Turning a pipette's button must screw this part through a fixed-angle nut to set the stroke, and pressing the button must slide it 17.5 mm down with the nut. Heights are from the handle's foot, at the largest volume: the M8 x 0.75 nut fills 85 to 92 mm and needs 12 mm of screw travel plus 0.3 mm beyond each end; a counter ring at 55 to 57.4 mm is driven through a hexagonal hole of 8.2 mm across flats; below it lies a 9.5 mm round bore. A piston's loose 6 mm spigot pushes up at 44.5 mm with up to 7 N, and the button's stem starts at 104.3 mm with a socket 6.2 mm deep, 6.18 mm round with flats 5.16 mm apart, held by a 2.2 mm tapping screw. Torque reaches 50 N mm, the pipette must stay light, and 100,000 are needed a year.

The spindle turns, slides and drives a ring, all at low load, so acetal is enough: it slides well on plastics and is light. It is injection moulded between two halves, which form thread, hexagon and flats in one step.

- **Hexagon:** 8.1 mm across flats and 46.7 mm long, so it stays in the counter ring over the whole stroke. Its corners are rounded to 9.2 mm to pass the 9.5 mm bore.
- **Thread:** 7 mm of nut + 12 mm of travel + 2 x 0.3 mm = 19.6 mm. The shoulder below it ends the dial's travel at the top of the range.
- **Top:** a 6 mm stub with flats 5 mm apart, and a pilot hole for the screw.
- **Foot:** a socket 6.5 mm deep and 6.3 mm wide at its floor, with a flared mouth. The piston only pushes, so it needs no catch.

A long core and a short pin make it hollow, which keeps the walls even and limits sinks in the thread.

The part in build123d (millimetres):

```python
"""Spindle, upright; z = 0 is its own foot, 38 mm above the handle's foot."""

from math import radians, tan
from build123d import *

DRAFT = 0.55
PITCH = 0.75
TURNS = 16
SPARE = 0.3  # the screw runs on past both ends of the volume range
PISTON_END = 9
LAND = 25
SPIGOT = 10.5
SPIGOT_D = 6
FLANGE = (92, 94)
SCREW_D, SPINDLE_FOOT, SPINDLE_HEX, NUT_HEIGHT = 8, 38, 8.1, 7
STUB_D = 6
STUB_FLATS = 5
STUB = 6
NUT_FOOT = FLANGE[0] - NUT_HEIGHT
THREAD_FOOT, NOSE = NUT_FOOT - SPARE, FLANGE[0] + TURNS * PITCH + SPARE


def taper(length):
    """What draft adds to a diameter over this length."""
    return 2 * length * tan(radians(DRAFT))


def turned(*outline, mode=Mode.ADD):
    """Revolves an outline about the axis; a corner is (diameter, z) or (diameter, z, radius)."""
    face = Face(Wire.make_polygon([(d / 2, 0, z) for d, z, *_ in outline]))
    for d, z, radius in (corner for corner in outline if len(corner) == 3):
        face = face.fillet_2d(radius, [face.vertices().sort_by_distance((d / 2, 0, z))[0]])
    revolve(face, Axis.Z, mode=mode)


def block(x, y, z, mode=Mode.ADD):
    with Locations((min(x), min(y), min(z))):
        Box(abs(x[1] - x[0]), abs(y[1] - y[0]), abs(z[1] - z[0]), align=Align.MIN, mode=mode)


shoulder, nose, socket = (z - SPINDLE_FOOT for z in (THREAD_FOOT, NOSE, PISTON_END + LAND + SPIGOT))
with BuildPart() as spindle:
    with BuildSketch():
        RegularPolygon(SPINDLE_HEX / 2, 6, major_radius=False)
        Circle(4.6, mode=Mode.INTERSECT)
    extrude(amount=shoulder)
    turned((0, shoulder), (SCREW_D, shoulder), (SCREW_D, nose), (STUB_D, nose), (STUB_D, nose + STUB - 0.3), (STUB_D - 0.6, nose + STUB), (0, nose + STUB))
    for side in (1, -1):  # flats that the knob drives
        block((-4, 4), (side * STUB_FLATS / 2, side * 4), (nose, nose + STUB), Mode.SUBTRACT)
    # socket for the piston, core, pilot for the screw
    turned((0, 0), (SPIGOT_D + 0.8, 0), (SPIGOT_D + 0.45, 0.4), (SPIGOT_D + 0.3, socket), (5.3, socket), (5.3 - taper(shoulder - 2 - socket), shoulder - 2), (3.9, shoulder),
           (3.9 - taper(nose - 2 - shoulder), nose - 2), (1.7, nose - 1), (1.8, nose + STUB), (0, nose + STUB), mode=Mode.SUBTRACT)

result = spindle.part
```
